When twelve needles rise out of capped vials, the septa grip them and would lift the vials too. A bar just above the caps must hold the vials down.

Positions along the row, from the first needle:
- Needles: 1.6 mm diameter, twelve at 32 mm pitch. They come from above, and their wet ends must not touch the bar.
- Two 6 mm hanger rods with M6 ends carry the bar from above, at 80 and 272 mm.
- Pull: 3 N a septum, 36 N in all.
- At another station the bar dips through a slot 48 mm wide, from 26 mm before the first needle to 15 mm past the last.
- Height available: 35 mm.
- Buffer and alcohol drip on it.

Sixty are needed each year.

The bar meets solvents and needles and carries little load, so acetal suits it: it resists both liquids and will not scratch a needle. It is sawn from bar to 22 x 25 x 376 mm and drilled in a jig. In the slot it keeps 14 mm at the front end, 3 mm at the rear and 13 mm on each side. The slot has room for a front end 10 mm longer, but the holes are symmetrical, so the bar can also be screwed on turned round, and a long end would then strike the slot's rear edge by 7 mm. So 12 mm stand past the outer needle at either end, and the bar fits both ways.

The needle holes are 4.8 mm, 1.6 mm clear all round, with a 7 mm countersink on top to lead the tips in.

Beyond the outer rod, three septa pull with 9 N. Even if all of it acted at the last needle, 80 mm out, the 25 mm deep bar would bend less than 0.1 mm, so every cap is held alike.

The M6 threads are blind, 14 mm deep, so the underside stays closed there. They fall midway between needles.

The part in build123d (millimetres):

```python
"""Stripper bar, placed as in the machine: the first needle is at x = 67, y = 48, the row runs towards +Y, and the underside lies at z = 362."""

from build123d import *

ROWS = 12
ROW_PITCH = 32
NEEDLE_X, MID_Y = 67, 224
ROW_Y = [MID_Y + (k - (ROWS - 1) / 2) * ROW_PITCH for k in range(ROWS)]
NEEDLE_RELIEF = 4.8
PORT_D = 6.35
PORT_PITCH = 0.907
COMB_Y = (36, 412)
STRIPPER_Z = (362, 387)
HANGER_Y = (MID_Y - 96, MID_Y + 96)
Z = Vector(0, 0, 1)
CUT = Mode.SUBTRACT
PITCH = {2.5: 0.45, 3: 0.5, 4: 0.7, 5: 0.8, 6: 1, 8: 1.25, 10: 1.5, PORT_D: PORT_PITCH}
CORE = {2.5: 2.05, 3: 2.5, 4: 3.3, 5: 4.2, 6: 5, PORT_D: 5.5}


def facing(point, way, x_dir=None):
    return Plane(point, x_dir=x_dir, z_dir=way).location


def about(middle, width):
    return middle - width / 2, middle + width / 2


def block(x, y, z, mode=Mode.ADD):
    with Locations((x[0], y[0], z[0])):
        Box(x[1] - x[0], y[1] - y[0], z[1] - z[0], align=Align.MIN, mode=mode)


def pins(d, length, points, way, mode=Mode.ADD):
    with Locations(*[facing(p, way) for p in points]):
        Cylinder(d / 2, length, align=(Align.CENTER, Align.CENTER, Align.MIN), mode=mode)


def holes(d, depth, points, way):
    pins(d, depth, points, way, CUT)


def sinks(d, points, way, depth):
    with Locations(*[facing(p, way) for p in points]):
        Cone(d / 2, d / 2 - depth, depth, align=(Align.CENTER, Align.CENTER, Align.MIN), mode=CUT)


def threads(d, depth, points, way):
    """Blind tapped holes; the tap drill goes three pitches deeper."""
    holes(d, depth, points, way)
    holes(CORE[d], depth + round(3 * PITCH[d], 1), points, way)


with BuildPart() as p:
    block(about(NEEDLE_X, 22), COMB_Y, STRIPPER_Z)  # both ends alike, so that it also fits turned round
    holes(NEEDLE_RELIEF, STRIPPER_Z[1] - STRIPPER_Z[0], [(NEEDLE_X, y, STRIPPER_Z[0]) for y in ROW_Y], Z)
    sinks(7, [(NEEDLE_X, y, STRIPPER_Z[1]) for y in ROW_Y], -Z, 1.5)
    threads(6, 14, [(NEEDLE_X, y, STRIPPER_Z[1]) for y in HANGER_Y], -Z)

result = p.part
```
